In an air blow gun rated for 10 bar, this stem shuts off the air and opens when a lever pushes its end; 50,000 a year are needed, for 500,000 strokes each. Measured from the end face of the sleeve it slides in, toward the lever, there is a conical seat (7.2 mm at the face, 30° to the axis), a 6.15 mm throat from 0.9 to 9.2 mm with cross holes at 7 mm, and a 5 mm guide from 10.7 to 30.2 mm that must not leak; the lever's pad waits at 39.75 mm and pushes 4.1 mm with up to 55 N, within 0.35 mm of the axis. Behind the face lies a 9.6 mm chamber, 13.4 mm deep, where a spring 8.8 mm outside and 7 mm inside pushes the stem shut with 12 to 22 N.

Line pressure helps to close a valve whose head lies on the supply side, so the stem is a poppet with an 8.6 mm head behind the seat. The head stops on the sleeve's face and keeps its O-ring from being crushed.

That ring (3.5 × 1.5 mm) is stretched 9 % into a groove with a 3.8 mm root. Beside it a 6 mm collar stays in the throat for the first 1.4 mm of lift. The pressure falls across the collar, so the ring isn't blown out, and the jet starts gently.

A 3.6 mm waist leaves room for air at the cross holes. The 4.94 mm shank slides in the guide with a second ring in a 3 mm groove, placed so that it never reaches the holes. A 6.6 mm tail centres the spring and ends 4.7 mm short of the chamber's floor.

The piece is turned from brass C360 in one chucking, tip first, with the full bar behind the cut.

The part in OpenSCAD (millimetres):

```openscad
// Valve stem. The sleeve's end face lies at z = -7.8 (SEAT); the lever is toward -z, the spring toward +z.

$fn = 96;

WIDTH = 20;
SPRING_FLOOR = 5.6;
SEAT = -7.8;
STEM_D = 4.94;
STEM_TIP = -47.5;
STEM_RING_AT = -26.5;
STEM_WAIST_D = 3.6;
STEM_WAIST_START = -22.5;
HEAD_D = 8.6;
HEAD_H = 1;
TAIL_D = 6.6;
STROKE = 4.7;
SEAT_ROOT = 3.8;
SEAT_GROOVE = 1.7;
KEEPER_D = 6;
KEEPER_H = 0.6;
STEM_RING_D = 3;
GROOVE = 1.6;
CHAMFER = 0.5;
EPS = 0.01;

// Half of a turned section, from [diameter, z] corners.
module half_section(outline) {
    polygon([for (p = outline) [p[0] / 2, p[1]]]);
}

module groove(d, start, end) {
    half_section([[d, start], [WIDTH, start], [WIDTH, end], [d, end]]);
}

STEM_END = SPRING_FLOOR - STROKE;
KEEPER_END = SEAT - SEAT_GROOVE;
KEEPER_RAMP = (KEEPER_D - STEM_WAIST_D) / 2;
STEM_WAIST_END = KEEPER_END - KEEPER_H - KEEPER_RAMP;

module stem() {
    rotate_extrude()
        difference() {
            half_section([
                [0, STEM_TIP],
                [STEM_D - 2 * CHAMFER, STEM_TIP],
                [STEM_D, STEM_TIP + CHAMFER / tan(30)],
                [STEM_D, STEM_WAIST_START - (STEM_D - STEM_WAIST_D) / 2],
                [STEM_WAIST_D, STEM_WAIST_START],
                [STEM_WAIST_D, STEM_WAIST_END],
                [KEEPER_D, STEM_WAIST_END + KEEPER_RAMP],
                [KEEPER_D, SEAT],
                [HEAD_D, SEAT],
                [HEAD_D, STEM_END],
                [0, STEM_END],
            ]);
            groove(STEM_RING_D, STEM_RING_AT - GROOVE / 2, STEM_RING_AT + GROOVE / 2);
            groove(SEAT_ROOT, KEEPER_END, SEAT);
            groove(TAIL_D, SEAT + HEAD_H, STEM_END + EPS);
        }
}

stem();
```
